In a gripper for sand cores, a steel finger must hang from a beam and stand firm while a jaw pulls the core against it. Below the beam's underside, a single M10 screw reaches down 20 mm on the finger's line, round which the underside is flat for 42 mm; the finger's shank is 20.04 mm across, its upper end lies 43 mm down, and its free length begins about 75 mm down. The core pushes it sideways with up to 495 N, at most 200 mm below the beam. Fingers wear and are replaced. Two to a gripper make 800 a year.

The side push tips the joint at the beam with 495 × 0.2 = 99 N m, and one screw must hold that. A wide face does it: at 66 mm across inside its chamfer, a clamping force of 30 kN keeps the joint shut up to 30,000 × 0.066 / 8 = 248 N m.

So the holder is a plain cylinder, 68 mm across and 75 mm long, turned from 6061-T6 bar to keep the gripper light. Its upper end has an M10 thread 23 mm deep.

The lower end has a reamed 20 mm hole, 34 mm deep, into which the finger is pressed. The push loads the hole's wall with about 21 MPa at its ends, which aluminium bears easily. A press fit needs no clamp screw for sand to fill; a worn finger comes off with its holder, by one screw. The lower edge has a 3 mm chamfer.

The model, in CadQuery:

```python
"""Finger holder. Z points up, and the beam's underside lies at z = -225."""

import cadquery as cq

DRILL_POINT = 0.3  # height of a 118 degree point, in diameters

BEAM_UNDER = -225
UNDERSIDE = -300

# M10 thread for a screw that goes 20 deep: tapped two pitches further, drilled three more
size, pitch, grip = 10, 1.5, 20
tap_drill = size - pitch
tap_deep = grip + 2 * pitch
drill_deep = grip + 5 * pitch

# Reamed hole from below
reamed_d, reamed_deep = 20, 34

holder = (
    cq.Workplane("XY", origin=(0, 0, UNDERSIDE))
    .circle(34)
    .extrude(BEAM_UNDER - UNDERSIDE)
    .faces("<Z").edges().chamfer(3)
    .faces(">Z").edges().chamfer(1)
)

tapped_hole = (
    cq.Workplane("XZ", origin=(0, 0, BEAM_UNDER))
    .polyline([
        (0, -drill_deep - DRILL_POINT * tap_drill),
        (tap_drill / 2, -drill_deep),
        (tap_drill / 2, -tap_deep),
        (size / 2, -tap_deep),
        (size / 2, 2),
        (0, 2),
    ])
    .close()
    .revolve(360, (0, 0), (0, 1))
)

reamed_hole = (
    cq.Workplane("XZ", origin=(0, 0, UNDERSIDE))
    .polyline([
        (0, -2),
        (reamed_d / 2, -2),
        (reamed_d / 2, reamed_deep),
        (0, reamed_deep + DRILL_POINT * reamed_d),
    ])
    .close()
    .revolve(360, (0, 0), (0, 1))
)

result = holder.cut(tapped_hole).cut(reamed_hole)
```
